- Houses the cable connections behind a welding robot's base; must keep out dust and splashes (IP54).
- Datum: centre of the base's flat seat, x across, y up, z outward. The seat is 184 x 140 mm, with M5 threads 12 mm deep at (±68, ±60). The leads come in through a window in its middle, 144 x 104 mm.
- A plate 166 mm wide, from y −50 to +4, is screwed to the seat inside the box and must stay clear. So must an earth terminal on the seat, 10 mm across, at (−78, 32).
- Lid: flat, 181 x 137 mm, with M5 screws at (±82, ±60) that reach 7 mm past it. It carries connectors and a small board, and lead loops need about 70 mm of depth behind it.
- The +x side takes two M20 x 1.5 fittings with 8 mm threads and hexagons up to 25 mm.
- Loads are light: hands and cable tugs.
- 400 a year; no budget for metal dies.

This is a frame open at both ends, with thick corners for screws and a side wall that holds threads. Folded sheet would need welded nuts and bosses, so I cast it in A356 round one straight core. It is 80 mm deep.

The plate inside sets the opening: 168 mm wide, 1 mm clear on each side. The outside has 1.2° of draft, so the wall runs from 8 mm at the base to 6.3 mm at the lid. At mid-depth, about 7 mm takes the two M20 threads, 50 mm apart so that a spanner gets round each.

Each corner is a solid boss with two screws. The one to the base sits in a 10 mm counterbore, 48 mm deep, so an M5 x 40 does instead of one longer than the box. The lid's thread lies 14 mm beside it.

Both rims are faced and have a rebate 1.4 mm deep. Foam 2 mm thick is squeezed there by 30 % while the metal faces meet.

CAD program (FreeCAD, mm):

```python
"""Connector box."""

import math

import FreeCAD as App
import Part
from FreeCAD import Vector

DRAFT = 1.2
GASKET_SEAT = 1.4
PITCH = {3: 0.5, 4: 0.7, 5: 0.8, 6: 1, 8: 1.25, 10: 1, 12: 1.75, 16: 2, 20: 1.5}  # coarse threads, but for M10 x 1 and M20 x 1.5
CLEAR = {3: 3.4, 4: 4.5, 5: 5.5, 6: 6.6, 8: 9, 12: 13.5, 16: 18}
GLAND_M = 20


def grid(xs, ys):
    return [(x, y) for x in xs for y in ys]


def both(v):
    return -v, v


BOX_L = 80
BOX_W = 184
BOX_H = 140
BOX_WALL = 7
REBATE_W = 3.5
BOX_SPOTS, LID_SPOTS = (grid(both(BOX_W / 2 - inset), both(BOX_H / 2 - 10)) for inset in (24, 10))


def figure(points, z=0.0):
    """A closed wire at height z through points (x, y, corner radius)."""
    spots, count, stops = [Vector(x, y, z) for x, y, r in points], len(points), []
    for k, here in enumerate(spots):
        r = points[k][2]
        a = (spots[k - 1] - here).normalize()
        b = (spots[(k + 1) % count] - here).normalize()
        half = a.getAngle(b) / 2
        reach = r / math.tan(half)
        middle = here + (a + b).normalize() * (r / math.sin(half) - r)
        stops.append((here + a * reach, middle, here + b * reach))
    edges = []
    for k, (start, middle, end) in enumerate(stops):
        edges.append(Part.Arc(start, middle, end).toShape())
        edges.append(Part.LineSegment(end, stops[(k + 1) % count][0]).toShape())
    return Part.Wire(edges)


def oblong(w, h, r, z):
    return figure([(-w, -h, r), (w, -h, r), (w, h, r), (-w, h, r)], z)


def slab(wire, height):
    return Part.Face(wire).extrude(Vector(0, 0, height))


def box_skin():
    shrink = BOX_L * math.tan(math.radians(DRAFT))
    foot = oblong(BOX_W / 2, BOX_H / 2, 8, 0)
    top = oblong(BOX_W / 2 - shrink, BOX_H / 2 - shrink, 8 - shrink, BOX_L)
    return Part.makeLoft([foot, top], True, True)


def box_opening(wider=0.0, z=0.0):
    """It passes inside the bosses of the screws."""
    w, h, boss_w, boss_h = BOX_W / 2 - BOX_WALL - 1 + wider, BOX_H / 2 - BOX_WALL - 1 + wider, 25, 11
    quarter = [(w, h - boss_h, 3 + wider), (w - boss_w, h - boss_h, 7 - wider), (w - boss_w, h, 3 + wider)]
    return figure([(sx * x, sy * y, r) for sx, sy in ((1, 1), (-1, 1), (-1, -1), (1, -1)) for x, y, r in quarter[::sx * sy]], z)


box = box_skin()
box = box.cut(slab(box_opening(z=-1), BOX_L + 2))
for z in (0, BOX_L - GASKET_SEAT):
    box = box.cut(slab(box_opening(REBATE_W, z), GASKET_SEAT))

tools = []

# base screws, counterbored from the top
for x, y in BOX_SPOTS:
    tools.append(Part.makeCylinder(CLEAR[5] / 2, BOX_L + 1, Vector(x, y, -1)))
    tools.append(Part.makeCylinder(10 / 2, BOX_L - 32, Vector(x, y, 32)))

# blind M5 threads for the lid
pilot_r = (5 - PITCH[5]) / 2
pilot_depth = 10 + 2 * PITCH[5]
tip = 0.6 * pilot_r
for x, y in LID_SPOTS:
    tools.append(Part.makeCylinder(5 / 2, 10, Vector(x, y, BOX_L - 10)))
    tools.append(Part.makeCylinder(pilot_r, pilot_depth, Vector(x, y, BOX_L - pilot_depth)))
    tools.append(Part.makeCone(0, pilot_r, tip, Vector(x, y, BOX_L - pilot_depth - tip)))

# the two M20 x 1.5 threads in the +x side
tilt = App.Rotation(Vector(0, 1, 0), -DRAFT)
out = tilt.multVec(Vector(1, 0, 0))
middle = Vector(BOX_W / 2, 0, 0) + tilt.multVec(Vector(0, 0, BOX_L / 2))
for y in both(25):
    tools.append(Part.makeCylinder(GLAND_M / 2, BOX_WALL + 2, middle + Vector(0, y, 0) + out, out * -1))

for tool in tools:
    box = box.cut(tool)

result = box.removeSplitter()
Part.show(result)
```
